Two folding propeller blades need a carrier on top of a drone's motor.

Take the shaft axis and the motor's top face as datum. An 8 mm shaft stub stands 4 mm proud there, and the motor has four M3 threads on an 18 mm circle, at 45 degrees to the line through the blade pivots. The pivots lie 24 mm either side of the shaft. Each blade has a round root 20 mm across, running into a neck with parallel sides 20 mm apart. With its washers the root stacks 10.7 mm high on a steel bush, 8 mm across and 10.7 mm long, which is held by an M4 screw that comes from above. A flat plate closes the stack; the motor's four screws pass through it and your piece.

The blades swing out by themselves. For transport they fold 93 degrees to either side and must stop there, so that they lie side by side. At 5,100 rpm each pulls outward with about 1.3 kN. Make it for 1,200 a year, outdoors in spray mist.

The blades' pull runs straight from one pivot to the other, so a flat bar with round ends suits it. It is 68 x 20 mm and 5 mm thick, milled from 6061-T6. Beside the 4 mm pivot thread 80 mm² remains. If the closing plate took nothing, 1.3 kN would pull this section with 16 MPa and also bend it, because the blade's middle lies 7.5 mm above the bar's: 9.75 N·m on 16 x 5 mm adds 146 MPa. The sum of 162 MPa is still below the 240 MPa at which 6061-T6 may yield, but it leaves little for years of starts and stops. The plate holds the upper ends of the pivots and takes nearly half the pull, so the blades must never run without it.

A block in the middle rises 10.7 mm above the bar, exactly the height of the blade stack. The closing plate therefore lands on solid metal, and the four motor screws clamp through it without pinching the blades.

The same block is the fold stop. It is 20 mm wide and reaches 13.5 mm from the shaft toward each pivot. The round root clears it by about 0.5 mm, while the straight side of the neck meets its corner at 93 degrees, whichever way the blade folds.

An 8 mm bore with a lead-in centres the hub on the shaft, and the four screw holes are 3.4 mm.

The part in build123d (millimetres):

```python
"""Hub. The corners of the centre block stop the folding blades."""

from math import cos, radians, sin
from build123d import *

CLEAR = {3: 3.4, 4: 4.5, 5: 5.5}
LEAD_IN = 0.5
PROP_PCD = 18
SHAFT_D = 8
BLADE_R = 24
ROOT_D = 20
ROOT_T = 8
BLADE_M = 4
BLADE_WASHER = (8.4, 16, 1)
WAVE_GAP = 0.7
HUB_W = 20
HUB_T = 5
BLADE_TOE = 3
BLADE_Z = BLADE_WASHER[2] + ROOT_T / 2
HUB_GAP = 2 * BLADE_Z + WAVE_GAP
HUB_BLOCK = BLADE_R - (ROOT_D / 2 + HUB_W / 2 * sin(radians(BLADE_TOE))) / cos(radians(BLADE_TOE))
LOW = (Align.CENTER, Align.CENTER, Align.MIN)


def turned(x, y, angle):
    return x * cos(radians(angle)) - y * sin(radians(angle)), x * sin(radians(angle)) + y * cos(radians(angle))


def on_circle(d, count=4, start=45):
    return [turned(d / 2, 0, start + 360 / count * k) for k in range(count)]


def socket(d, depth, lead=LEAD_IN):
    """The room of a bore with its lead-in: mouth on z = 0, floor at -depth."""
    with BuildPart() as room:
        with BuildSketch(Plane.XZ):
            Polygon((0, 0), (0, -depth), (d / 2, -depth), (d / 2, -lead), (d / 2 + lead, 0), align=None)
        revolve(axis=Axis.Z)
    return room.part


with BuildPart() as hub:
    with BuildSketch():
        SlotCenterToCenter(2 * BLADE_R, HUB_W, rotation=90)
    extrude(amount=HUB_T)
    Box(HUB_W, 2 * HUB_BLOCK, HUB_T + HUB_GAP, align=LOW)
    Hole(SHAFT_D / 2)
    with Locations(Rot(180, 0, 0)):
        add(socket(SHAFT_D, HUB_T), mode=Mode.SUBTRACT)
    with Locations(*on_circle(PROP_PCD)):
        Hole(CLEAR[3] / 2)
    with GridLocations(0, 2 * BLADE_R, 1, 2):
        Hole(BLADE_M / 2)

result = hub.part
```
